Design the lower half of the case for a drone's flight controller. It carries the circuit board and stands on a soft cushion, 56 x 34 mm, stuck to the frame.

The underside of the board is the datum plane, and the board's middle the centre. The lid above it measures 62 x 40 mm at the joint, with 4 mm corner radii, and the two halves should look like one case. The board is 58 x 36 mm and has four 2.6 mm holes at 23.5 mm lengthwise and 12.5 mm crosswise from the centre. In the middle of one long side a tongue, 10 mm wide, reaches 19.3 mm from the centre and carries a USB socket on top. Tapping screws, 2.2 x 9.5 mm, pass through lid and board, and their heads seat 3.1 mm above the datum. You have 15 mm below the datum.

The case sits in an open frame in sun and dust. Loads are small. 3,000 sets a year.

Sunlight and 3,000 a year lead to a moulding in ASA. The tray is a plain open box, so the mould needs no slide. The walls are 1.5 mm thick, with 1 degree of draft.

The screws set the depth. They reach 9.5 - 3.1 = 6.4 mm below the board, so the four bosses stand 7 mm high on a 1.5 mm floor, and the tray is 8.5 mm deep. The screw tips keep 0.6 mm clear of the floor.

The bosses end level with the rim, so the board rests on them and the lid's screws clamp it there. Its tongue passes over the side wall, which therefore needs no notch. They are 4.8 mm across at the top, with a tapering pilot hole of about 1.7 mm for the 2.2 mm thread. They stand free of the side walls, which avoids thick corners that would sink.

The rim matches the lid at 62 x 40 mm. The lower outside edge is rounded, and the flat floor left inside it takes the cushion.

CAD program (CadQuery, mm):

```python
"""Flight tray."""

import math
import cadquery as cq

DRAFT = 1
FC_L = 62
FC_W = 40
FC_R = 4
FC_WALL = 1.5
TRAY_H = 8.5
FC_SCREWS = [(a * 23.5, b * 12.5) for a in (-1, 1) for b in (-1, 1)]
FC_BOSS_D = 4.8
FC_PILOT = 1.7


def tan(angle):
    return math.tan(math.radians(angle))


def oblong(length, width, radius=2):
    return cq.Sketch().rect(length, width).vertices().fillet(radius)


def case_half(height, wall=0):
    """The tray (height below 0) or the lid from the parting, or with wall the room in it."""
    return (
        cq.Workplane("XY")
        .placeSketch(oblong(FC_L - 2 * wall, FC_W - 2 * wall, FC_R - wall))
        .extrude(height - math.copysign(wall, height), taper=DRAFT)
        .faces("<Z" if height < 0 else ">Z")
        .edges()
        .fillet(1.5 * FC_WALL - wall)
    )


floor = FC_WALL - TRAY_H
screws = cq.Workplane("XY", origin=(0, 0, floor)).pushPoints(FC_SCREWS)
bosses = screws.circle(FC_BOSS_D / 2 - floor * tan(DRAFT)).extrude(-floor, taper=DRAFT)
pilots = (
    cq.Workplane("XY", origin=(0, 0, floor))
    .pushPoints(FC_SCREWS)
    .circle(FC_PILOT / 2 + floor * tan(DRAFT) / 2)
    .extrude(-floor, taper=-DRAFT)
)

tray = case_half(-TRAY_H).cut(case_half(-TRAY_H, FC_WALL)).union(bosses).cut(pilots)

result = tray
```
